Each arm of the robot must swing 72° forward about an upright pin, and also turn about a crosswise axis at the shoulder. One part joins torso and arm. Measure from the upright pin's axis, at mid-height.

- Pin: 3 mm steel, held in the torso.
- Torso: a slot that starts 10 mm inboard, 8.4 mm high there, and widens outward by 0.5° on each face. An upright wall, 1.6 mm thick, stands 2.4 to 4 mm ahead of the axis and 10 to 23 mm inboard; use it to stop the swing. The robot's middle plane is 29 mm inboard, and the other arm's part lies beyond it.
- Arm: its inner wall is 1.8 mm thick, starts 36 mm outboard, and has an 8.2 mm bore 2 mm behind the pin's axis. A curved slot, 4.7 mm wide at 8 mm radius, limits its turn. With the arm down, it runs from straight ahead of the bore to about 10° past straight below, and the wall is 2.6 mm thick there.

Both joints stay where a hand leaves them. The arm with its weapon weighs about 65 g. We need 100,000 a year, left and right together.

I make a flat ABS band, 56 mm across and 8 mm thick, that fills the torso's slot with 0.2 mm of play above and below at the slot's inner end. It stays 1 mm short of the middle plane. A sector is cut out of it, and the sector's two edges meet the torso's wall at the ends of the 72°.

Outboard, a flange carries an 8 mm peg for the arm and a 4.4 mm stop pin beside it. Behind the arm's wall a screwed cap squeezes a rubber ring on the peg; a flat-sided tenon keeps the cap from turning and undoing its screw. Two more rings lie in grooves above and below the band, where 1.5 mm of rubber is squeezed into 1.15 mm. That gives both joints their friction.

Pockets from both faces leave a 2.1 mm web with ribs, since a solid 8 mm band would sink. Top and bottom are alike, so the part serves the other side turned over, and one injection mould makes both. It parts at mid-height, with a slide for the peg.

The pockets are 2.95 mm deep, the upright pin's hole runs 8 mm through, and the screw's hole in the peg is 7.15 mm deep. With straight walls they would drag on the steel. So the pockets have 1° of draft, which opens them by 0.05 mm a side at the band's faces. The pin's hole has 0.7° each way from mid-height, which opens it from 3.15 to 3.25 mm at the faces, and the screw's hole 0.7°, which narrows it from 2.1 to 1.93 mm at its floor.

The model, in CadQuery:

```python
"""Shoulder swivel."""

import math
import cadquery as cq

WALL = 1.8
DRAFT = 1.5
BOSS_DRAFT = 0.7
POCKET_DRAFT = 1
PLAY = 0.2
PILOT_D = 2.1
LAND = 2.5
ARM_X = 78
SHOULDER = (-12, 264)
SWIVEL = (29, -14)
SWIVEL_SWING = 72
ARM_STOP = (8, 4.4)
BAND, BAND_R, BAND_FLOOR, BRIDGE = (260, 268), 28, 19, (-18, -16.4)  # the bridge across the band's slot stops the swivel
HINGE_D = 3
ARM_IN = 13
PIVOT_D = 8
RING_CORD = 1.5
RING_GAP = 1.15
TENON = (5, 6, 1)
STOP_PAD = 0.8


def slope(draft):
    return math.tan(math.radians(draft))


def polar(centre, radius, angle):
    return centre[0] + radius * math.cos(math.radians(angle)), centre[1] + radius * math.sin(math.radians(angle))


def rect(u0, u1, v0, v1):
    return [(u0, v0), (u1, v0), (u1, v1), (u0, v1)]


def ring(outline, inset, height):
    """The lines and arcs of an anticlockwise outline, moved inward, at a height."""
    turns = []
    for k, corner in enumerate(outline):
        a, b, c = (cq.Vector(p[0], p[1], height) for p in (outline[k - 1], corner, outline[(k + 1) % len(outline)]))
        come, go = (b - a).normalized(), (c - b).normalized()
        bend = math.atan2(come.cross(go).z, come.dot(go))
        b = b + cq.Vector(0, 0, 1).cross(come + go) * (inset / (1 + come.dot(go)))
        if corner[2:]:
            radius = corner[2] - math.copysign(1, bend) * inset
            reach = radius * math.tan(abs(bend) / 2)
            middle = b + (go - come).normalized() * (radius * (1 / math.cos(bend / 2) - 1))
            turns.append([b - come * reach, middle, b + go * reach])
        else:
            turns.append([b])
    edges = []
    for turn, following in zip(turns, turns[1:] + turns[:1]):
        if turn[1:]:
            edges.append(cq.Edge.makeThreePointArc(*turn))
        edges.append(cq.Edge.makeLine(turn[-1], following[0]))
    return edges


def pad(outline, height, base=0, draft=DRAFT):
    """An outline extruded with draft."""
    lower = ring(outline, 0, base)
    upper = ring(outline, (height - base) * slope(draft), height)
    faces = [cq.Face.makeFromWires(cq.Wire.assembleEdges(edges)) for edges in (lower, upper)]
    for a, b in zip(lower, upper):
        if a.geomType() == "LINE":
            corners = [a.startPoint(), a.endPoint(), b.endPoint(), b.startPoint()]
            faces.append(cq.Face.makeFromWires(cq.Wire.makePolygon(corners, close=True)))
        else:
            faces.append(cq.Face.makeRuledSurface(a, b))
    return cq.Workplane(obj=cq.Solid.makeSolid(cq.Shell.makeShell(faces)))


def turned(plane, profile, angle=360):
    """A solid of revolution from (radius, height) points."""
    return cq.Workplane(plane).polyline(profile).close().revolve(angle, (0, 0), (0, 1))


def arc(radius, start=0, end=360, width=1, base=2, top=70, flare=0):
    """A curved wall about the upright pin, between two angles; it may widen upward by an angle."""
    section = [
        (radius + s * (width / 2 + (w - base) * slope(flare)), w)
        for s, w in ((-1, base), (1, base), (1, top), (-1, top))
    ]
    return turned(PIN_PLANE, section, end - start).rotate((*SWIVEL, 0), (*SWIVEL, 1), start)


SHOULDER_FACE = ARM_X - ARM_IN - PLAY
SWIVEL_RING = (BAND[1] - BAND[0]) / 2 + PLAY + (SWIVEL[0] - BAND_FLOOR) * math.tan(math.radians(0.5)) - RING_GAP / 2
PEG_REACH = PLAY + WALL + RING_GAP

# planes of the turned profiles: x is the radius, y the height along the axis
PIN_PLANE = cq.Plane((*SWIVEL, 0), (1, 0, 0), (0, -1, 0))
PEG_PLANE = cq.Plane((SHOULDER_FACE, SHOULDER[0], 0), (0, 1, 0), (0, 0, -1))


def swivel_pilot():
    """The screw's hole, drafted from the tenon's end to its floor. Heights count from the shoulder's face."""
    knee, end = PEG_REACH + TENON[2], -3
    far = PILOT_D / 2 - (knee - end) * slope(BOSS_DRAFT)
    return turned(PEG_PLANE, [(0, knee + 1), (PILOT_D / 2, knee + 1), (PILOT_D / 2, knee), (far, end), (0, end)])


def pocket(inner, outer, start, end):
    """A curved pocket about the upright pin, with draft on its curved walls and its ends."""
    wedge = pad([SWIVEL, polar(SWIVEL, 45, start), polar(SWIVEL, 45, end)], 5, base=1.05, draft=-POCKET_DRAFT)
    return arc((inner + outer) / 2, start - 5, end + 5, outer - inner, 1.05, 5, POCKET_DRAFT).intersect(wedge)


def make_shoulder_swivel():
    """The band turns on an upright pin between two rubber rings, and carries the shoulder's peg; turned over, it serves the other side.
    The pin's axis stands at x = 29, y = -14, and mid-height is z = 0; +x points outboard and -y ahead."""
    x, y = SWIVEL
    half, flange = (BAND[1] - BAND[0]) / 2, SHOULDER_FACE - 2.4
    front_edge, back_edge = BRIDGE[0] - y - 0.15, BRIDGE[1] - y + 0.15
    # both edges of the open sector meet the bridge
    swung = [polar(polar((0, 0), front_edge, 90 + SWIVEL_SWING), reach, 180 + SWIVEL_SWING) for reach in (40, 0)]
    sector = [(0, back_edge), (-15.8, back_edge), (*polar((0, 0), 17, 166), 14), *(polar((0, 0), r, a) for r, a in ((16, 145), (45, 145), (50, 200))), *swung]

    knee = half - 0.4
    rim = BAND_R - knee * slope(DRAFT)
    band = turned(PIN_PLANE, [(0, 0), (BAND_R, 0), (rim, knee), (rim - 0.4, half), (0, half)])
    hub = turned(PIN_PLANE, [(0, 0), (6.4, 0), (6.4 - 6 * slope(DRAFT), 6), (0, 6)])
    body = band.cut(pad(sector, 5, draft=-1).translate((x, y, 0)).cut(hub))
    body = body.union(pad(rect(x + BAND_R - 4, flange + 1, SHOULDER[0] - 10, SHOULDER[0] + 10), half))

    # radii and angles; pockets that run into each other overlap
    pockets = [(16, 25.5, -86, -4), (6.4, 17, -54, -4), (9.5, 18, -68, -50), (6.4, 25.5, 2, 66), (13, 25.5, 72, 136), (6.4, 14, 72, 170)]
    for limits in pockets:
        body = body.cut(pocket(*limits))
    for v0, v1 in ((-8, -2), (2, 8)):
        outline = rect(x + BAND_R - 1, flange - 1.5, SHOULDER[0] + v0, SHOULDER[0] + v1)
        body = body.cut(pad(outline, 5, base=1.05, draft=-POCKET_DRAFT))

    body = body.cut(arc((PIVOT_D + RING_CORD) / 2, width=RING_CORD + 0.6, base=SWIVEL_RING - RING_GAP / 2, top=5))
    # the pin's hole widens from mid-height
    pin_r = (HINGE_D + 0.15) / 2
    body = body.cut(turned(PIN_PLANE, [(0, -1), (pin_r, -1), (pin_r, 0), (pin_r + 5 * slope(BOSS_DRAFT), 5), (0, 5)]))
    body = body.mirror("XY", union=True)

    plate = turned(PEG_PLANE, [(0, -3), (11, -2), (11, 0), (0, 0)])
    stop = (
        cq.Workplane("YZ", origin=(SHOULDER_FACE - 1, SHOULDER[0], 0))
        .moveTo(-ARM_STOP[0], 0)
        .circle(ARM_STOP[1] / 2)
        .extrude(1 + PLAY + WALL + STOP_PAD)
    )
    return body.union(friction_peg().add(plate).add(stop)).cut(swivel_pilot())


def friction_peg():
    """Its collar bears on the other wall. Behind that wall a cap, screwed on its tenon, squeezes a rubber ring."""
    knee = LAND - 1
    far = PIVOT_D / 2 - (PEG_REACH - knee) * slope(BOSS_DRAFT)
    peg = turned(PEG_PLANE, [(0, -1), (PIVOT_D / 2, -1), (PIVOT_D / 2, knee), (far, PEG_REACH), (0, PEG_REACH)])
    collar = cq.Workplane("YZ", origin=(SHOULDER_FACE - 1, SHOULDER[0], 0)).circle(11.6 / 2).extrude(1 + PLAY - 0.02)
    tenon = cq.Workplane("YZ", origin=(SHOULDER_FACE + PEG_REACH, SHOULDER[0], 0)).rect(TENON[0], TENON[1]).extrude(TENON[2])
    return cq.Workplane("XY").add(peg).add(collar).add(tenon)


result = make_shoulder_swivel()
```
